Each end of a four-wheeled patrol robot has a welded box that holds its drives. This piece closes the box below and at its outer end. Datum: X from the axle toward that end of the robot, Y across from the middle, Z up from the ground (mm).

- Side plates: inner faces at y=±104.06; outline x −289 to 195, z 130 to 515, with the lower outer corner rounded to 10.76.
- Battery tub wall: face at x=−289. Deck: underside at z=515.
- A steering crank with its rod ends, 110 long and 65 wide, must pass up complete from below. Its axis ends at x=106.
- A removable cover, 148 × 174, closes that way in from below, centred on x=109, with four M4 screws at (109±50,±76).
- A 1,000 N push on the bumper enters through the side plates; this piece keeps them square.
- Stones and spray from below.
- 20 a year.

Floor and end wall meet along one straight line, so a single folded sheet makes both and saves a weld at the corner that stones hit. I cut it by laser from 4.76 mm 5052-H32, which folds and welds well. An inside radius of 6 mm gives 10.76 mm outside, the same as the side plates' corner, so the weld seam follows one line.

The blank is 208.12 mm wide, to fill the space between the side plates.

The crank comes through an opening of 138 × 130 mm. That leaves 28 mm in length and 65 mm in width for shifting it and for fingers. The opening ends 6 mm before the bend begins, which is too near to cut it before folding. The die for this sheet is about 38 mm wide (eight times the thickness), so its shoulder stands 19 mm from the middle of the bend, and the opening's edge only some 12.5 mm. Over 130 of the 208 mm the sheet would have nothing to rest on, and the rim would bow. The opening must therefore be routed from below after folding; then its rim stays flat for the cover.

The cover's M4 threads are cut straight into the sheet. At 4.76 mm they have almost seven pitches, and nobody has to hold a nut inside the box.

CAD program (build123d, mm):

```python
"""Axle floor. Floor and end wall of an axle box; X from the axle."""

from build123d import *

WHEELBASE = 770
AXLE_X = WHEELBASE / 2
SHEET = 4.76
SIDE_T = 7.94
SHEET_R = 6
DECK_Z = 515
TUB_X = 96
BOX_Y, BOX_Z, BOX_END = 112, 130, 580
BOX_IN = BOX_Y - SIDE_T
HATCH_X = 109
HATCH = (138, 130)
HATCH_SCREW = (50, 76)
DOWN = (Align.CENTER, Align.CENTER, Align.MAX)
TOP = Plane.XY
SIDE = Plane.XZ
CUT = Mode.SUBTRACT
Z = Vector(0, 0, 1)
FAR = 1500


def square_of(a, b=None):
    return [(i * a, j * (b or a)) for i in (-1, 1) for j in (-1, 1)]


def at(point, normal=Z):
    """A place on a face, with its Z along the outward normal."""
    return Plane(origin=point, z_dir=normal).location


def outline(points, plane=TOP):
    """A closed sketch through (u, v) corners; a third number rounds that corner."""
    with BuildSketch(plane) as sketch:
        Polygon(*[p[:2] for p in points], align=None)
        for u, v, radius in (p for p in points if len(p) > 2):
            fillet(sketch.vertices().sort_by_distance((u, v, 0))[0], radius)
    return sketch.sketch


def prism(points, plane, start=-FAR, end=FAR):
    """An outline drawn on TOP or SIDE and run from start to end along Z or Y."""
    way = -plane.z_dir if plane is SIDE else plane.z_dir
    with BuildPart() as part:
        extrude(outline(points, Plane(way * start, plane.x_dir, plane.z_dir)), end - start, dir=way)
    return part.part


def shifted(line, distance, closed=False):
    """The corners of a line that runs parallel, to its left."""
    points, out = [Vector(*p[:2]) for p in line], []
    for k, p in enumerate(points):
        before = p - points[k - 1] if k or closed else points[1] - p
        after = points[(k + 1) % len(points)] - p if k < len(points) - 1 or closed else before
        a, b = Z.cross(before.normalized()), Z.cross(after.normalized())
        q = p + (a + b) * (distance / (1 + a.dot(b)))
        out.append((q.X, q.Y, before.cross(after).Z))
    return out


def strip(line, thickness, radius):
    """The section of a sheet that lies to the left of a line and is bent at its corners with that inside radius."""
    def rounded(distance, inner):
        corners = shifted(line, distance)
        return [(u, v, radius + thickness * (turn * inner < 0)) if abs(turn) > 1e-9 else (u, v) for u, v, turn in corners]
    return rounded(0, -1) + rounded(thickness, 1)[::-1]


def holes(diameter, depth, places):
    with Locations(*places):
        Cylinder(diameter / 2, depth, align=DOWN, mode=CUT)


BOX_L = BOX_END - AXLE_X
HATCH_TAPS = [at((HATCH_X + x, y, BOX_Z), -Z) for x, y in square_of(*HATCH_SCREW)]

with BuildPart() as part:
    add(prism(strip([(TUB_X - AXLE_X, BOX_Z), (BOX_L, BOX_Z), (BOX_L, DECK_Z)], SHEET, SHEET_R), SIDE, -BOX_IN, BOX_IN))
    with BuildSketch(TOP.offset(BOX_Z)), Locations((HATCH_X, 0)):
        RectangleRounded(*HATCH, 12)
    extrude(amount=SHEET, mode=CUT)
    holes(4, SHEET, HATCH_TAPS)

result = part.part
```
